- Carries a side brush under a floor robot and the belt pulley that drives it. Heights are from the sole, upward.
- Runs in a plastic bush from 8.0 to 26.8, whose bore narrows from 6.1 to 5.8. It goes in from below.
- Pulley: underside at 27.0, 4.4 high, with a hexagon socket 4.5 across flats and 3.2 deep. A 2.3 x 8 tapping screw comes down through it.
- Brush hub: a hexagon hole, 5.0 across flats, from 1.6 to 6.8. Two opposite flats have windows 2.2 wide, from 4.4 to 5.6.
- The owner pushes the hub on and pulls it off by hand, many times.
- 3.5 mN m at 135 rpm, up to 9.6 when hair catches. Dust and hair around it.
- 400,000 a year, two in each robot.

One acetal moulding can be shaft, catch and pulley seat together, because acetal both runs well and springs. The journal is 5.9 at the bottom and tapers like the bush, so the play stays 0.1 a side over the whole length. A collar 9 across stops it from below, and the hub butts against it.

The lower hexagon is 4.9 across flats and has a barb on two flats. A slit 1.2 wide runs up to height 16 and splits the end into two prongs. Each must bend in by 0.35 over about 11 mm. With a prong 2.35 thick, that strains it by 1.5 x 2.35 x 0.35 / 11² = 1%, which acetal can repeat. The barbs' backs lie at 45°, so a firm pull frees the brush.

On top, a hexagon 4.54 across flats takes the belt's torque, so the screw only clamps. It bites 6.8 mm deep. Two slides form the hexagon, barbs and slit.

The model, in build123d:

```python
"""Brush spindle."""

from math import atan2, cos, degrees, radians, sin, sqrt, tan
from build123d import *

DRAFT = 1.0
FINE = 0.5
SCREW_L = 8
PILOT_D = 1.8
PULLEY_Z = 27
HEX_AF = 4.5
HEX_L = 3.2
RECESS_H = 8
HUB_FLANGE = 4.4
HUB_TOP = 6.8
JOURNAL_D, SPINDLE_COLLAR_D, BRUSH_AF, SPINDLE_END = 5.9, 9, 5, 1.6
SLIT_W, SLIT_TOP, CLICK_W, CLICK_TOP, CLICK_BARB = 1.2, 16, 2.2, 5.6, 0.35
UP = (0, 0, 1)
STANDING = (Align.CENTER, Align.CENTER, Align.MIN)
CUT = Mode.SUBTRACT


def polar(r, angle, about=(0, 0)):
    return about[0] + r * cos(radians(angle)), about[1] + r * sin(radians(angle))


def bearing(a, b):
    return degrees(atan2(b[1] - a[1], b[0] - a[0]))


def lean(height, angle=DRAFT):
    return height * tan(radians(angle))


def profile(points, plane=Plane.XZ):
    """A closed outline through (u, v) or (u, v, corner radius)."""
    with BuildSketch() as sketch:
        Polygon(*[p[:2] for p in points], align=None)
        for p in points:
            if len(p) > 2 and p[2] > 0:
                fillet(sketch.vertices().sort_by_distance((*p[:2], 0))[0], p[2])
    return plane * sketch.sketch


def plan(corners, z=0, grow=0):
    """A level outline through counter-clockwise (x, y, radius) corners, moved outward by grow."""
    points = []
    for a, b, c in zip(corners[-1:] + corners[:-1], corners, corners[1:] + corners[:1]):
        come, go = radians(bearing(a, b)), radians(bearing(b, c))
        out = grow / (1 + cos(go - come))
        radius = b[2] and max(b[2] + (grow if sin(go - come) > 0 else -grow), 0.3)
        points.append((b[0] + out * (sin(come) + sin(go)), b[1] - out * (cos(come) + cos(go)), radius))
    return profile(points, Plane.XY.offset(z))


def rect(x, y, length, width, r=0):
    return [(x + i * length / 2, y + j * width / 2, r) for i, j in ((-1, -1), (1, -1), (1, 1), (-1, 1))]


def prism(corners, z0, z1, draft=DRAFT, grow=0, mode=Mode.ADD):
    """The outline at z0, carried to z1 and narrowing by the draft on the way."""
    return loft([plan(corners, z0, grow), plan(corners, z1, grow - lean(abs(z1 - z0), draft))], ruled=True, mode=mode)


def post(d, z0, z1, draft=FINE, mode=Mode.ADD):
    """A round boss or cored hole of diameter d at z0, narrowing toward z1."""
    radii = [d / 2, d / 2 - lean(abs(z1 - z0), draft)][::1 if z1 > z0 else -1]
    with Locations((0, 0, min(z0, z1))):
        if draft:
            return Cone(*radii, abs(z1 - z0), align=STANDING, mode=mode)
        return Cylinder(d / 2, abs(z1 - z0), align=STANDING, mode=mode)


def hexagon(across, z):
    return Pos(0, 0, z) * profile([polar(across / sqrt(3), a) for a in range(0, 360, 60)], Plane.XY)


collar, top, tip = RECESS_H - 0.2, PULLEY_Z + HEX_L, SPINDLE_END + 0.2
foot, crest, back = BRUSH_AF / 2 - 0.1, BRUSH_AF / 2 + CLICK_BARB, CLICK_TOP - 0.05 - CLICK_BARB
barb = [(foot, HUB_FLANGE - 0.1), (crest, back - 0.2), (crest, back), (foot, back + crest - foot)]  # a long lead-in, and a back at 45 degrees
with BuildPart() as spindle:
    extrude(hexagon(BRUSH_AF - 0.1, tip + 0.4), HUB_TOP - tip - 0.4, dir=UP)
    loft([hexagon(BRUSH_AF - 0.5, tip), hexagon(BRUSH_AF - 0.1, tip + 0.4)], ruled=True)
    for side in (1, -1):
        extrude(profile([(side * y, z) for y, z in barb], Plane.YZ), CLICK_W / 2 - 0.2, both=True)
    post(SPINDLE_COLLAR_D, HUB_TOP, collar, 0)
    post(JOURNAL_D, collar, PULLEY_Z)
    extrude(hexagon(HEX_AF + 0.04, PULLEY_Z), HEX_L, dir=UP)
    post(2.7, SPINDLE_END, top - SCREW_L - 1.6, mode=CUT)
    post(PILOT_D + 0.06, top, top - SCREW_L - 0.4, mode=CUT)
    prism(rect(0, 0, 2 * SPINDLE_COLLAR_D, SLIT_W), 0, SLIT_TOP, 0, mode=CUT)  # two prongs spring the barbs into the hub's windows

result = spindle.part
```
